In a balance's weighing cell, a moving block hangs on strips 0.1 mm thick and has to be caught before a knock in use or transport overstrains them; two catches per balance, 16,000 a year, do this. Each stands on a fixed face 8 mm high and passes through a 5.3 mm hole in the block, which is 12 mm thick and begins 4 mm from that face; an M3 screw with a 7 mm washer enters from the far side and holds the catch to the face. The block moves 0.08 mm up and down in normal weighing and must stay untouched then, but be stopped after 0.2 mm in any direction across the hole and 0.15 mm either way along it.

If the screw bore on the block itself, tightening it would clamp the block. So a sleeve carries the screw's pull from washer to fixed face, and the block floats round it.

The sleeve is 4.9 mm across in the 5.3 mm hole, which, once it is centred, gives the 0.2 mm all round and leaves 0.12 mm untouched beyond the weighing movement. The screw does not centre it: the 3.3 mm bore has 0.15 mm of slack round an M3 screw, and a sleeve that far off leaves only 0.05 mm, so that the block would touch it in weighing. So at three places round the sleeve two narrow slips of 0.1 mm polyester film, one on the other, must fill the gap while the screw and then the strips are tightened. One of each pair has its end turned out under the washer, the other over the collar at the sleeve's foot: together they would be 0.2 mm thick, and there is only 0.15 mm at either end. Nothing else sets the block's place along the hole, so it is pushed against a flat slip of 0.15 mm, laid on the collar clear of the turned ends, while the strips are tightened. All the slips are drawn out afterwards, one at a time. The collar is 3.85 mm long and stops the block on one side, 0.15 mm from its face. The whole sleeve is 16.15 mm long, so the washer stops the other side at the same distance. Both lengths are on one turned piece, cut in one chucking, so the play hardly depends on how hard the screw is tightened: a pull of 1,000 N shortens the sleeve by about 0.02 mm, which comes off the 0.15 mm at the washer.

The collar is 7.5 mm across. It stays within the 8 mm face and overlaps the edge of the hole by 1.1 mm. With a 3.3 mm bore for the screw the wall is 0.8 mm, or 10.3 mm² of metal; an assumed screw pull of 1,000 N gives 97 MPa, which 6061-T6 bears easily.

CAD program (build123d, mm):

```python
"""Guard sleeve. Its foot, z = 0, stands on the fixed face, and z runs along the hole. It passes through the moving block without touching it; shimmed there, it holds the block while the strips are tightened."""

from build123d import *

receiver_y = 6  # the moving block's faces lie this far either side of its middle
fulcrum_y = -10  # the fixed face, from the block's middle
guard_d, guard_bore, guard_collar, guard_play = 4.9, 3.3, 7.5, (0.2, 0.15)  # the block's stops; play across and along them


def outline(corners, plane=Plane.XY):
    """A face through corners (u, v) or (u, v, radius)."""
    with BuildSketch(plane) as sketch:
        Polygon(*[c[:2] for c in corners], align=None)
        for u, v, radius in (c for c in corners if len(c) == 3):
            fillet(sketch.vertices().sort_by_distance((u, v))[0], radius)
    face = sketch.sketch.face()
    return face if face.normal_at().dot(plane.z_dir) > 0 else -face


guard_l, collar_l = receiver_y - fulcrum_y + guard_play[1], -receiver_y - fulcrum_y - guard_play[1]
profile = [(guard_bore / 2, 0), (guard_collar / 2, 0), (guard_collar / 2, collar_l), (guard_d / 2, collar_l), (guard_d / 2, guard_l), (guard_bore / 2, guard_l)]

with BuildPart() as piece:
    revolve(outline(profile, Plane.XZ), Axis.Z)

result = piece.part
```
